If a cab mount's rubber tears or burns, the cab must still stay on the machine. That is the job of this washer, one under the head of each of the four cab bolts.

From the top down on the bolt's axis: the M20 head, 30 mm across flats; this washer; a rubber ring, 90 outside, 32 inside and 20 thick, round a steel sleeve that the bolt clamps; then the cab's sill plate with a 51 hole. A cab panel stands 51 from the axis.

In a roll-over the sill pulls up with 120 kN at one mount. It may bend the washer but must not pass it. Expect damp and mud from boots. 40 a year.

The washer has to be wider than the sill's 51 mm hole and strong enough not to fold through it. At 90 mm across it covers the rubber ring, overlaps the hole by 19.5 mm all round, and stays 6 mm clear of the panel.

It is laser-cut from 12 mm S235, tumbled and zinc plated, with a 22 mm hole for the bolt.

With the rubber gone, the sill bears at the edge of its hole. Across a diameter, 60 kN on a lever of 8 mm then works on (90 − 22) × 12² / 4 mm³: about 195 MPa, under the 235 yield. While the rubber is whole it spreads the load further out, and the washer will dish first. That is accepted in a roll-over.

The part in build123d (millimetres):

```python
"""Cab washer."""

from build123d import *

CLEAR = {3: 3.4, 4: 4.5, 5: 5.5, 6: 6.6, 8: 9, 10: 11, 12: 13.5, 16: 17.5, 20: 22}  # clearance holes, ISO 273 medium
REBOUND = (90, 20)
CAB_WASHER_T = 12
WAY = {"x": (1, 0, 0), "y": (0, 1, 0), "z": (0, 0, 1)}


def across(axis, at):
    return {"x": Plane.YZ.offset(at), "y": Plane.XZ.offset(-at), "z": Plane.XY.offset(at)}[axis]


def span(pair):
    return pair[1] - pair[0]


def outline(points):
    with BuildSketch() as sketch:
        Polygon(*[p[:2] for p in points], align=None)
        for p in points:
            if len(p) > 2 and p[2]:
                fillet(sketch.vertices().sort_by_distance((p[0], p[1], 0))[0], p[2])
    return sketch.sketch


def discs(d, centres):
    with BuildSketch() as sketch:
        with Locations(*centres):
            Circle(d / 2)
    return sketch.sketch


def slab(axis, ends, shape, mode=Mode.ADD):
    """Extrudes a sketch, or the outline through a list of points, between two places on the axis."""
    sketch = outline(shape) if isinstance(shape, list) else shape
    extrude(across(axis, ends[0]) * sketch, amount=span(ends), dir=WAY[axis], mode=mode)


def rounds(axis, ends, d, centres=((0, 0),)):
    slab(axis, ends, discs(d, centres))


def holes(axis, ends, d, centres=((0, 0),)):
    slab(axis, ends, discs(d, centres), Mode.SUBTRACT)


with BuildPart() as washer:
    rounds("z", (0, CAB_WASHER_T), REBOUND[0])
    holes("z", (0, CAB_WASHER_T), CLEAR[20])

result = washer.part
```
